Between elbow and forearm roll, a robot arm turns through a right angle. This hollow link makes the turn.

- Elbow: slides over a 61.96 mm flange, 14 mm high from the joint plane. Inside this rim a 54 mm crown rises to 19.5 mm, and the screw heads on it to 23.5 mm. Six radial M4 threads at 72, 94, 168, 192, 266 and 288° and a 5 mm dowel at 130° lie 8.5 mm up (0° points along the forearm; anticlockwise, seen from in front of the plane).
- Forearm: its axis is square to the elbow's and runs 22 mm behind the joint plane. A 55 mm drive sits there and turns the wrist, which starts 145 mm from the elbow axis, after a 0.5 mm gap. The drive rests on a face 34 mm further in, with a 43 mm body that ends at 81 mm. Eight M3 on a 49 mm circle from 22.5°, of which the drive's screws use six, all but those at 22.5° and 202.5°; 3 mm dowels at 180° and 315° (0° is the elbow axis's outward direction; anticlockwise, looking into the mouth).
- Behind the plane, the upper arm's end fills a 38 mm radius.
- Wires pass inside; peak 54 Nm.
- 120 a year.

The link starts in front of the joint plane and must end on an axis 22 mm behind it. It stays in front until it has passed the upper arm's 38 mm end, then sweeps back and narrows to a round of 65 mm. A356, cast in sand round one core, gives that curved hollow body in one piece at 120 a year.

Walls are 4 mm. In the round part 54 Nm causes about 54,000 / (π × 30.5² × 4) = 5 MPa, so castability sets the thickness.

Both mouths are faced and bored after casting, with 5 mm of metal left around each bore (4.5 mm between the elbow's bore and the hollow). At the elbow this wall bears the dowel: 54 / 0.031 = 1,740 N on 5 × 5 mm is 70 MPa, without counting the screws.

The forearm drive goes in from its own mouth and is screwed to an 8 mm ledge, 34 mm deep, with a 44 mm hole for its body. The link therefore needs no cover or other opening.

The part in CadQuery (millimetres):

```python
"""Elbow link. The origin is where the elbow axis crosses the forearm's: x runs along the forearm, y out along the elbow axis, and the joint plane is y = 22."""

import math
import cadquery as cq


def polar(r, angle):
    return r * math.cos(math.radians(angle)), r * math.sin(math.radians(angle))


def section(x, y0, y1, half, n):
    """A link's outline across x, from y0 to y1 and twice the half wide. n: 2 is an ellipse, 3 is fuller."""
    edges = []
    for high in (half, -half):
        turns = [k * math.pi / 200 for k in range(201)]
        fine = [
            cq.Vector(
                x,
                (y0 + y1) / 2 + (y1 - y0) / 2 * math.copysign(abs(math.cos(t)) ** (2 / n), math.cos(t)),
                high * round(math.sin(t), 9) ** (2 / n),
            )
            for t in turns
        ]
        run = [0]
        for a, b in zip(fine, fine[1:]):
            run.append(run[-1] + (b - a).Length)
        points = [fine[0]]
        for k in range(1, 8):
            s = run[-1] * k / 8
            i = sum(r <= s for r in run) - 1
            points.append(fine[i] + (fine[i + 1] - fine[i]) * ((s - run[i]) / (run[i + 1] - run[i])))
        points.append(fine[-1])
        tangents = [cq.Vector(0, 0, math.copysign(run[-1] / 8, way * high)) for way in (1, -1)]
        edges.append(cq.Edge.makeSpline(points, tangents, parameters=list(range(9)), scale=False))
    return cq.Wire.assembleEdges(edges)


def domed(row, depth):
    x, y0, y1, half, n = row
    y = (y0 + y1) / 2
    return [
        (x + depth * (1 - math.sqrt(1 - f * f)), y + (y0 - y) * f, y + (y1 - y) * f, half * f, n)
        for f in (0.12, 0.2, 0.3, 0.4, 0.5, 0.6, 0.7, 0.8, 0.87, 0.93, 0.97, 0.99, 1)
    ]


def even(rows):
    """Rows at even steps, on curves that pass through the given ones and never overshoot them."""
    steps = [math.hypot(b[0] - a[0], max(abs(v - u) for u, v in zip(a[1:4], b[1:4]))) for a, b in zip(rows, rows[1:])]
    rates = [[(v - u) / h for u, v in zip(a, b)] for a, b, h in zip(rows, rows[1:], steps)]
    slopes = [rates[0], *([2 * p * q / (p + q) if p * q > 0 else 0 for p, q in zip(a, b)] for a, b in zip(rates, rates[1:])), rates[-1]]
    out, count = [], max(round(sum(steps) / 5), 36)
    for i in range(count):
        s, k = i * sum(steps) / (count - 1), 0
        while k < len(steps) - 1 and s > steps[k]:
            s, k = s - steps[k], k + 1
        t, h = s / steps[k], steps[k]
        out.append([
            (1 + 2 * t) * (1 - t) ** 2 * a + t * (1 - t) ** 2 * h * p + t * t * (3 - 2 * t) * b + t * t * (t - 1) * h * q
            for a, b, p, q in zip(rows[k], rows[k + 1], slopes[k], slopes[k + 1])
        ])
    return out


def flowing(rows, dome, wall=0):
    """A smooth solid along x through rows (x, y0, y1, half width, n), closed by a dome of this depth at its start and cut square at its end. With a wall: the room inside."""
    if wall:
        near = [(rows[max(k - 1, 0)], rows[min(k + 1, len(rows) - 1)]) for k in range(len(rows))]
        thick = [[wall * math.hypot(1, (b[i] - a[i]) / (b[0] - a[0])) for i in (1, 2, 3)] for a, b in near]
        rows = [(x, y0 + w[0], y1 - w[1], half - w[2], n) for (x, y0, y1, half, n), w in zip(rows, thick)]
    first, *rest, last = rows
    first = (first[0] + wall, *first[1:])
    last = (last[0] - wall, *last[1:])
    rows = [*domed(first, dome - wall), *rest, last]
    return cq.Workplane(obj=cq.Solid.makeLoft([section(*row) for row in even(rows)]))


SEAM = 0.5
TIGHT = 0.02
EDGE = 0.5
SOCKET_CASE = 62
SEAT_CASE, SEAT_BACK, SEAT_PCD, SEAT_CUP = 55, -24, 49, 43
SHIELD, CUP_FLANGE, LEDGE = 6, 4, 8
LEDGE_Z = -SHIELD - CUP_FLANGE
FLANGE_HEIGHT = 14
CROWN_STEP = 4
RADIAL_Z, RADIAL_ANGLES, LINK_DOWEL, LINK_DOWEL_ANGLE = 8.5, (72, 94, 168, 192, 266, 288), 5, 130
CASE_BOLT, CASE_DOWEL = 3, 3
SCREW_CLEAR = 4.5
SINK = 9.6

ROLL_AT = 145
BIG_SEAM = 22
WALL, BOSS_WALL, STOCK, LEAD_OUT = 4, 5, 3, 18
SPOT = 3.5                                                  # a mouth is faced this far past its boss
CLOCK = 180

ROWS = [
    (-38, 24, 78, 38, 2.4), (37, 24, 75, 38, 2.4), (52, -1, 67, 38, 2.3), (67, -27, 57, 38, 2.2), (85, -34, 44, 36, 2.1), (105, -33, 34, 33, 2),
    (125, -32.5, 32.5, 32.5, 2), (ROLL_AT + STOCK, -32.5, 32.5, 32.5, 2),
]
DOME = 38

bore_r = SOCKET_CASE / 2
socket_r = bore_r + BOSS_WALL
seat_r = SEAT_CASE / 2
ledge = SEAT_BACK + LEDGE_Z
throat = SOCKET_CASE - 2 * CROWN_STEP + 2

# The flowing body with a round boss at the cross joint; its mouths still have their stock.
boss = (
    cq.Workplane("XY", origin=(0, BIG_SEAM, 0))
    .polyline([(0, -STOCK), (socket_r, -STOCK), (socket_r, FLANGE_HEIGHT + 2), (socket_r - 6, 30), (0, 30)])
    .close()
    .revolve(360, (0, 0), (0, 1))
)
outside = flowing(ROWS, DOME).union(boss)

# The hollow, less the rings that are left for the socket and the reducer's seat.
socket_ring = (
    cq.Workplane("ZX", origin=(0, BIG_SEAM - LEAD_OUT - 1, 0))
    .circle(socket_r - 0.5)
    .extrude(LEAD_OUT + 1 + FLANGE_HEIGHT + WALL)
)
seat_ring = (
    cq.Workplane("YZ", origin=(ROLL_AT + ledge - LEDGE, 0, 0))
    .circle(70)
    .extrude(10 - ledge + LEDGE)
)
socket_throat = (
    cq.Workplane("ZX", origin=(0, BIG_SEAM + FLANGE_HEIGHT - 1, 0))
    .circle(throat / 2)
    .extrude(29 - FLANGE_HEIGHT + 1)
)
room = flowing(ROWS, DOME, WALL).cut(socket_ring).cut(seat_ring).union(socket_throat)

socket_bore = (
    cq.Workplane("XY", origin=(0, BIG_SEAM, 0))
    .polyline([
        (0, -30), (socket_r + SPOT, -30), (socket_r + SPOT, 0), (bore_r + EDGE, 0),
        (bore_r, EDGE), (bore_r, FLANGE_HEIGHT), (0, FLANGE_HEIGHT),
    ])
    .close()
    .revolve(360, (0, 0), (0, 1))
)

spot = seat_r + BOSS_WALL + SPOT
cup_r = SEAT_CUP / 2 + 0.5
seat_bore = (
    cq.Workplane("XY", origin=(ROLL_AT, 0, 0))
    .polyline([
        (30, 0), (30, spot), (-SEAM, spot), (-SEAM, seat_r + EDGE), (-SEAM - EDGE, seat_r),
        (ledge, seat_r), (ledge, cup_r), (ledge - LEDGE - 1, cup_r), (ledge - LEDGE - 1, 0),
    ])
    .close()
    .revolve(360, (0, 0), (1, 0))
)

casting = outside.cut(room).cut(socket_bore).cut(seat_bore)

# Bolts and dowels through the reducer's ledge
ledge_face = cq.Workplane("YZ", origin=(ROLL_AT + ledge, 0, 0))
case_bolts = ledge_face.polarArray(SEAT_PCD / 2, 22.5, 360, 8).circle(CASE_BOLT / 2).extrude(-LEDGE - 1)
case_dowels = (
    ledge_face.pushPoints([polar(SEAT_PCD / 2, a + CLOCK) for a in (0, 135)])
    .circle((CASE_DOWEL + TIGHT) / 2)
    .extrude(-LEDGE - 1)
)
casting = casting.cut(case_bolts).cut(case_dowels)

# Countersunk screws and a dowel, radially through the socket's wall
wall = socket_r - bore_r
screw = (
    cq.Workplane("XY", origin=(0, BIG_SEAM + RADIAL_Z, 0))
    .polyline([
        (socket_r + 1, 0), (socket_r + 1, SINK / 2 + 1), (socket_r - (SINK - SCREW_CLEAR) / 2, SCREW_CLEAR / 2),
        (socket_r - wall - 1, SCREW_CLEAR / 2), (socket_r - wall - 1, 0),
    ])
    .close()
    .revolve(360, (0, 0), (1, 0))
)
for angle in RADIAL_ANGLES:
    casting = casting.cut(screw.rotate((0, 0, 0), (0, 1, 0), angle))

link_dowel = (
    cq.Workplane("YZ", origin=(socket_r + 1, BIG_SEAM + RADIAL_Z, 0))
    .circle((LINK_DOWEL - TIGHT) / 2)
    .extrude(-wall - 3)
    .rotate((0, 0, 0), (0, 1, 0), LINK_DOWEL_ANGLE)
)

result = casting.cut(link_dowel)
```
